The head of a bench crimper needs a bright cover over its right side and over the gap along its top. Positions are behind and above the jaw pivot.

- **Side plate:** flat, its top edge 40 mm up. M3 threads at (57.5, 13) and (13.5, -1.5).
- **To hide:** a switch opening in the plate, 14 to 38 mm behind and from 26.5 mm up.
- **To leave open:** a 12.5 mm window at (11.5, 15.5), a 4 mm guard pin at (8, 38), M4 locknuts at (64, 30) and (62.5, -15.5), and the lower jaw's nuts, M8 at (0.5, -25) and M6 at (56.5, -30.5).
- **Top:** the head is 20 mm wide. Close it back to 45 mm. The left cover's rim takes the last 1.5 mm. A cam beneath reaches 41.3 mm up.
- **Oil:** the toggle is oiled from above, 34 mm behind, in the middle.
- **Guard:** shut, it leaves 3.65 mm beside the plate from 5 mm below the pivot up to about 29 mm height in front, rising to 33 mm at 12 mm behind, and 1.15 mm above and below that. Raised, it rests on the cover.
- **Quantity:** 1,500 a year.

The guard's 1.15 mm gap sets the sheet: 1 mm DC01, a soft steel that takes the pressing. It is pressed, then laser-cut, and chromed. Cut first, the 13 mm hole and the guard pin's hole would be drawn out of shape, as they lie only 0.2 and 0.3 mm from a bend.

Most of the side is raised by 2.5 mm. This stiffens the thin sheet, and at 3.5 mm overall it still passes under the guard. Round both screws the sheet stays down on the side plate, so that tightening cannot dent the raised field. The sheet also slopes down to the side plate at the 13 mm hole over the window, where a rim of only 0.2 mm is level.

The top edge is folded into a bridge across the head, back to 45 mm. It stops 0.4 mm short of the left cover's rim, so there is one narrow seam and no overlap to fit. Its underside is 41.6 mm above the pivot, 0.3 mm over the cam. A 4 mm hole in the bridge admits oil to the toggle.

The rear outline is cut back round the two locknuts, so the head can be taken off with its cover on.

CAD program (CadQuery, mm):

```python
"""Head cover right."""

import math
import cadquery as cq

HOLE_PLAY = 0.2
PLATE_T = 4
JAW_W = 12
HEAD_HALF = JAW_W / 2 + PLATE_T
TRIM_T, TRIM_TOP, TRIM_RIM, TRIM_SEAM, TRIM_BRIDGE, TRIM_LIP_DROP, EMBOSS_H = 1, 42.6, 1.5, 0.4, 45, 35, 2.5
TRIM_EDGE = [(58, TRIM_TOP + 1), (-2.5, TRIM_TOP + 1), (-13.5, -7, 4.5), (13.5, -7, 3), (18.5, -12.5, 5), (59, -12.5, 3), (63, -8, 3), (69, -8, 1), (69, 22.5, 1), (58, 23, 6)]
TRIM_BROW, OIL_HOLE_AT, OIL_HOLE_D = (0.5, TRIM_TOP), (34, TRIM_TOP, -HEAD_HALF), 4
TRIM_SCREWS = [(57.5, 13), (13.5, -1.5)]
TRIM_HOLE_AT = (11.5, 15.5)
TRIM_HOLE_D = 13
GUARD_PIVOT = (8, 38)
GUARD_PIN_D = 4
CLEAR = {2: 2.4, 3: 3.4, 4: 4.5, 5: 5.5, 6: 6.6}
TRIM_HOLES = [*[(p, CLEAR[3]) for p in TRIM_SCREWS], (TRIM_HOLE_AT, TRIM_HOLE_D), (GUARD_PIVOT, GUARD_PIN_D + 3 * HOLE_PLAY)]


def tan(angle):
    return math.tan(math.radians(angle))


def plus(a, b):
    return (a[0] + b[0], a[1] + b[1])


def turned(point, angle):
    c, s = math.cos(math.radians(angle)), math.sin(math.radians(angle))
    return (point[0] * c - point[1] * s, point[0] * s + point[1] * c)


def outline(points, inset=0):
    """A polygon of (x, y) or (x, y, corner radius)."""
    wire = cq.Wire.makePolygon([cq.Vector(p[0], p[1], 0) for p in points], close=True)
    for p in points:
        if len(p) > 2:
            at = cq.Vector(p[0], p[1], 0)
            corner = min(wire.Vertices(), key=lambda v: (v.Center() - at).Length)
            wire = wire.fillet2D(p[2], [corner])
    if inset:
        wire = wire.offset2D(-inset, "intersection")[0]
    return cq.Workplane("XY").newObject([wire]).toPending()


def head_cover_form(inset):
    """The body over which the right cover is pressed, with its raised field: to its outer face, or inset to its inner one."""
    level, (u, v), (rear_u, rear_v) = TRIM_T - inset, TRIM_SCREWS[1], TRIM_SCREWS[0]
    plan = [(95, -40), (95, TRIM_TOP), (*TRIM_BROW, 4), plus(TRIM_BROW, turned((-50, 0), TRIM_LIP_DROP)), (-40, -40)]
    field = [(85, 39), (33, 39, 12), (0, 29, 5), (-8.5, -3, 4), (u - 5.5, -3, 4), (u - 3, v + 4.3, 4.3), (u + 3, v + 4.3, 4.3), (u + 7, -8, 4), (85, -8),
             (85, rear_v - 5.2), (rear_u - 5.2, rear_v - 5.2, 5), (rear_u - 5.2, rear_v + 5.2, 5), (85, rear_v + 5.2)]
    form = outline(plan, inset).extrude(-30 - level).translate((0, 0, level))
    form = form.faces(">Z").edges().filter(lambda e: e.Center().y > TRIM_TOP / 2).fillet(TRIM_T + level)

    raised = outline([(*p, 4)[:3] for p in field], inset * tan(22.5)).extrude(EMBOSS_H, taper=45)
    form = form.union(raised.translate((0, 0, level)))
    ground = form.faces("|Z").filter(lambda f: abs(f.Center().z - level) < 1e-3).val()
    form = form.newObject([e for w in ground.innerWires() for e in w.Edges()]).fillet(0.5 + inset)

    root = TRIM_HOLE_D / 2 + 0.2 + inset * tan(22.5)
    form = form.cut(cq.Workplane(obj=cq.Solid.makeCone(root, root + EMBOSS_H, EMBOSS_H, cq.Vector(*TRIM_HOLE_AT, level))))
    return form.faces(">Z").edges().fillet(0.3 + level)


def head_cover(bridge):
    cover = head_cover_form(0).cut(head_cover_form(TRIM_T))

    trim = outline(TRIM_EDGE)
    for place, d in TRIM_HOLES:
        trim = trim.moveTo(*place).circle(d / 2)
    cover = cover.intersect(trim.extrude(2 * HEAD_HALF, both=True))

    reach = TRIM_RIM + TRIM_SEAM - 2 * HEAD_HALF
    rim = [(-20, reach), (TRIM_BRIDGE, reach), (TRIM_BRIDGE, -TRIM_RIM, 1)] if bridge else [(-20, -TRIM_RIM)]
    side = outline([*rim, (80, -TRIM_RIM), (80, HEAD_HALF), (-20, HEAD_HALF)]).extrude(2 * TRIM_TOP, both=True)
    return cover.intersect(side.rotate((0, 0, 0), (1, 0, 0), 90))


# oil hole over the toggle
oil_hole = cq.Workplane("XZ", origin=OIL_HOLE_AT).circle(OIL_HOLE_D / 2).extrude(2 * TRIM_T, both=True)

result = head_cover(bridge=True).cut(oil_hole)
```
